Rivets hang by their heads as they leave a vibrating bowl, and must be led down to a fixed track. The chute is split along the rivets' centre plane. This is one half; the other mirrors it. 20 a year.

- Rivet: shank 3 x 4 mm, head 5.5 x 0.9 mm.
- The path, under the heads, enters level and leaves straight down, 63.5 mm further on and 87.8 mm lower. The fixed track starts 1 mm below.
- The chute is carried by the bowl alone and shakes with it, 0.2° each way near 100 Hz.
- The bowl's seat is 9 mm below the path and reaches 9.1 mm to this side. Its inner corner has a 4.2 mm radius.
- An M3 screw enters the seat 5.5 mm from the inlet and 6 mm from the split.
- Rivets may arrive slightly off line.

Split down the middle, the channel lies open, so an end mill can cut all of it from one face of a 6061 plate. Aluminium also keeps the weight on the shaking bowl small.

This half is 9 mm thick. It holds half of a 3.4 mm slot for the shank, 4.4 mm deep, and half of a 6 x 1.2 mm slot for the head. Two heads are too thick to overlap in it. The path runs level for 38.5 mm, where the shaking moves the rivets on, then bends down at 25 mm radius and falls straight. At the inlet the channel widens by 0.8 mm over 6 mm to catch rivets that arrive off line.

Behind the shank slot 4.6 mm of metal remains, and the M2.5 joining screws sit in its middle. Two 2.5 mm dowels line up the halves: they are pressed into this one's 2.48 mm holes, and the other's are reamed to 2.5 mm to slip over them. A 4.2 mm chamfer clears the seat's round corner.

The part in FreeCAD (millimetres):

```python
"""Chute half."""

import math
import FreeCAD as App
import Part
from FreeCAD import Vector

CLEAR = {2.5: 2.7, 3: 3.4, 4: 4.5, 5: 5.5, 6: 6.6, 8: 9, 10: 11, 16: 17.5}
LEAD_IN = 0.3
SNUG = 0.02
SHANK_SLOT, SHANK_ROOM, HEAD_SLOT, HEAD_ROOM = 3.4, 4.4, 6, 1.2
FUNNEL, FUNNEL_L = 0.8, 6  # at the inlet the channel is so much wider above and to each side, over this length
TRACK_U = 140
TRACK_TOP_H = 509
FEEDER_U = 236.5
FEEDER_H = 454
DRIVE_TALL = 111
BOWL_FLOOR = 9
HALF_RISES = (4, 4, 4, 5, 7, 0)
OUTLET_Z, OUTLET_X, OUTLET_SCREW, OUTLET_STEP = BOWL_FLOOR + sum(HALF_RISES), 33, (38.5, 6), 0.2
CHUTE_T, CHUTE_R, CHUTE_UNDER, CHUTE_OVER, CHUTE_SCREW, CHUTE_SCREWS, CHUTE_BEVEL = 9, 25, 9, 3, 6.7, (8, 48), 4.2
CHUTE_H = TRACK_TOP_H + 1  # the shaking chute clears the fixed track
CHUTE_TALL = FEEDER_H + DRIVE_TALL + OUTLET_Z - OUTLET_STEP - CHUTE_H
CHUTE_LONG = FEEDER_U - OUTLET_X - TRACK_U
UP = Vector(0, 0, 1)
BACK = Vector(0, 1, 0)


def drilled(d, depth, points, way=UP):
    """Holes into the face that looks along way."""
    return [Part.makeCylinder(d / 2, depth, p, -way) for p in points]


def reamed(d, depth, points, way=UP):
    cones = [Part.makeCone(d / 2 + LEAD_IN, d / 2, LEAD_IN, p, -way) for p in points]
    return drilled(d, depth, points, way) + cones


def lane(right, left, depth):
    """The strip between two offsets from the chute's path, from z = 0 down. The path goes up, then bends to +x."""
    bend_y = CHUTE_TALL - CHUTE_R

    def points(offset):
        r = CHUTE_R + offset
        return [
            Vector(-offset, 0, 0),
            Vector(-offset, bend_y, 0),
            Vector(CHUTE_R - r * math.sqrt(0.5), bend_y + r * math.sqrt(0.5), 0),
            Vector(CHUTE_R, CHUTE_TALL + offset, 0),
            Vector(CHUTE_LONG, CHUTE_TALL + offset, 0),
        ]

    a, b = points(right), points(left)
    wire = Part.Wire([
        Part.LineSegment(a[0], a[1]).toShape(),
        Part.Arc(a[1], a[2], a[3]).toShape(),
        Part.LineSegment(a[3], a[4]).toShape(),
        Part.LineSegment(a[4], b[4]).toShape(),
        Part.LineSegment(b[4], b[3]).toShape(),
        Part.Arc(b[3], b[2], b[1]).toShape(),
        Part.LineSegment(b[1], b[0]).toShape(),
        Part.LineSegment(b[0], a[0]).toShape(),
    ])
    return Part.Face(wire).extrude(Vector(0, 0, -depth))


def funnel(rail, under=FUNNEL):
    """Flares half of the rivet's channel toward the end of its path: the head's slot, then the shank's between rails of this depth."""
    wedges = []
    for high, low, depth, flares in ((HEAD_ROOM, 0, HEAD_SLOT / 2, (FUNNEL, under)), (0, -rail, SHANK_SLOT / 2, (0, 0))):
        wedge = Part.makeWedge(0, 0, 0, -FUNNEL, -flares[0],
                               high - low, FUNNEL_L, depth, depth, high - low + flares[1])
        wedge.Placement = App.Placement(Vector(CHUTE_LONG - FUNNEL_L, CHUTE_TALL + high, -depth),
                                        App.Rotation(Vector(0, 0, 1), -90))
        wedges.append(wedge)
    return wedges


CHUTE_DOWELS = [(CHUTE_SCREW, 16), (44, CHUTE_TALL - CHUTE_SCREW)]


def chute_body():
    """From the path's outlet, 1 above the track, up to the bowl: the outlet is the origin, y is up, and z = 0 meets the other half."""
    body = lane(-CHUTE_UNDER, CHUTE_OVER, CHUTE_T)
    corner = [e for e in body.Edges
              if abs(e.CenterOfMass.x - CHUTE_LONG) < 1e-4 and abs(e.CenterOfMass.z + CHUTE_T) < 1e-4]
    body = body.makeChamfer(CHUTE_BEVEL, corner)  # clears the corner of its seat
    body = body.cut(lane(-SHANK_ROOM, 0.5, SHANK_SLOT / 2))
    body = body.cut(lane(0, HEAD_ROOM, HEAD_SLOT / 2))
    holes = drilled(CLEAR[2.5], CHUTE_T, [Vector(CHUTE_SCREW, y, 0) for y in CHUTE_SCREWS])
    holes += drilled(CLEAR[3], CHUTE_UNDER + CHUTE_OVER,
                     [Vector(FEEDER_U - TRACK_U - OUTLET_SCREW[0], CHUTE_TALL + CHUTE_OVER, -OUTLET_SCREW[1])], BACK)
    for hole in holes:
        body = body.cut(hole)
    return body.removeSplitter()


dowel_hole = 2.5 - SNUG

chute = chute_body()
for tool in funnel(SHANK_ROOM, under=0) + reamed(dowel_hole, CHUTE_T, [Vector(*p, 0) for p in CHUTE_DOWELS]):
    chute = chute.cut(tool)

result = chute.removeSplitter()
Part.show(result)
```
